Dough sticks to the two 60 mm steel rollers of a noodle machine. Each needs a blade that peels the sheet off across 149 mm; one design must serve both.

- Each blade is held on a flat bar 15 mm high by M3 screws at the middle and 55 mm to each side.
- Datum: the screw line on the mounting face, with "out" square to the face and "up" along it.
- Roller axis, first place: 17.5 mm in, 57.9 mm up. Its surface moves down past the blade. In use this axis shifts up to 2.6 mm further in and 1.55 mm out, and the edge must keep touching.
- Roller axis, second place: 21.7 mm in, 52.3 mm up, fixed.
- With the axis in these places, the edge must meet the oncoming surface at 15 to 30 degrees.
- Food contact; wiped and oiled.
- Needed: 40,000 a year, two per machine.

The edge has to follow a roller that moves, so the blade is its own spring: 0.3 mm stainless 301 spring strip, blanked, pierced and bent.

A flat from 7 mm below the screws to 9 mm above them lies on the bar and reaches 1.5 mm past it, with three 3.4 mm holes. The strip then bends 15 degrees toward the roller, runs 6 mm, bends back 30 degrees and runs 22 mm to the edge. The bends lie parallel to the edge and keep it straight across 149 mm. The edge meets the first roller at about 29 degrees in its middle position and the second at 15.

The shape is drawn as fitted, with the edge 0.2 mm inside the roller's surface. The tool overbends the first bend by 7 degrees, measured after springback. That puts the free edge 3.5 mm further in, so it still presses when the first roller has shifted 2.6 mm away; without the overbend it would stand 1.7 mm clear there. A 25 degree bevel on the side away from the roller thins the edge to 0.15 mm, which slips under the dough and is still thick enough to handle.

CAD program (CadQuery, mm):

```python
"""Scraper.

x points out, y up and z along the edge. The origin is level with the screws, in the middle of the 6 mm bar:
3 mm in from the mounting face.
"""

from math import copysign, cos, radians, sin, tan
import cadquery as cq


BEVEL = 25
EDGE_LAND = 0.15
BAR_T = 6
SCRAPER_W, SCRAPER_T, SCRAPER_BEND_R, SCRAPER_HEEL = 149, 0.3, 1.5, 7
SCRAPER_LEGS, SCRAPER_BENDS = (9, 6, 22), (15, -30)
SCRAPER_SCREWS = (-55, 0, 55)
SCRAPER_HOLE_D = 3.4


def beside(station, along, left):
    """The point that lies so far along and to the left of a station (x, y, heading)."""
    x, y, heading = station
    c, s = cos(radians(heading)), sin(radians(heading))
    return (x + along * c - left * s, y + along * s + left * c)


def strip_path(thick, radius, heel, legs, bends):
    """The middle of the section of a strip that lies on the bar.

    Its stations are the ends of the legs and the middle of each bend.
    """
    x = (BAR_T + thick) / 2
    path = [(x, heel, 90), (x, legs[0], 90)]
    for angle, length in zip(bends, legs[1:]):
        r = copysign(radius + thick / 2, angle)
        heading = path[-1][2]
        centre = beside(path[-1], 0, r)
        for way in (heading + angle / 2, heading + angle):
            path.append((*beside((*centre, way), 0, -r), way))
        path.append((*beside(path[-1], length, 0), heading + angle))
    return path


def scraper_path():
    return strip_path(SCRAPER_T, SCRAPER_BEND_R, -SCRAPER_HEEL, SCRAPER_LEGS, SCRAPER_BENDS)


def blade(path, thick):
    """The section of a bent strip, with a chisel edge at the end of its path."""
    run = (thick - EDGE_LAND) / tan(radians(BEVEL))
    left = [beside(station, 0, thick / 2) for station in path]
    right = [beside(station, 0, -thick / 2) for station in path]
    return (
        cq.Workplane("XY")
        .moveTo(*left[0])
        .lineTo(*left[1])
        .threePointArc(left[2], left[3])
        .lineTo(*left[4])
        .threePointArc(left[5], left[6])
        .lineTo(*left[7])
        .lineTo(*beside(path[-1], 0, thick / 2 - EDGE_LAND))
        .lineTo(*beside(path[-1], -run, -thick / 2))
        .lineTo(*right[6])
        .threePointArc(right[5], right[4])
        .lineTo(*right[3])
        .threePointArc(right[2], right[1])
        .lineTo(*right[0])
        .close()
    )


section = blade(scraper_path(), SCRAPER_T)

holes = (
    cq.Workplane("YZ")
    .pushPoints([(0, z) for z in SCRAPER_SCREWS])
    .circle(SCRAPER_HOLE_D / 2)
    .extrude(BAR_T)
)

result = section.extrude(SCRAPER_W / 2, both=True).cut(holes)
```
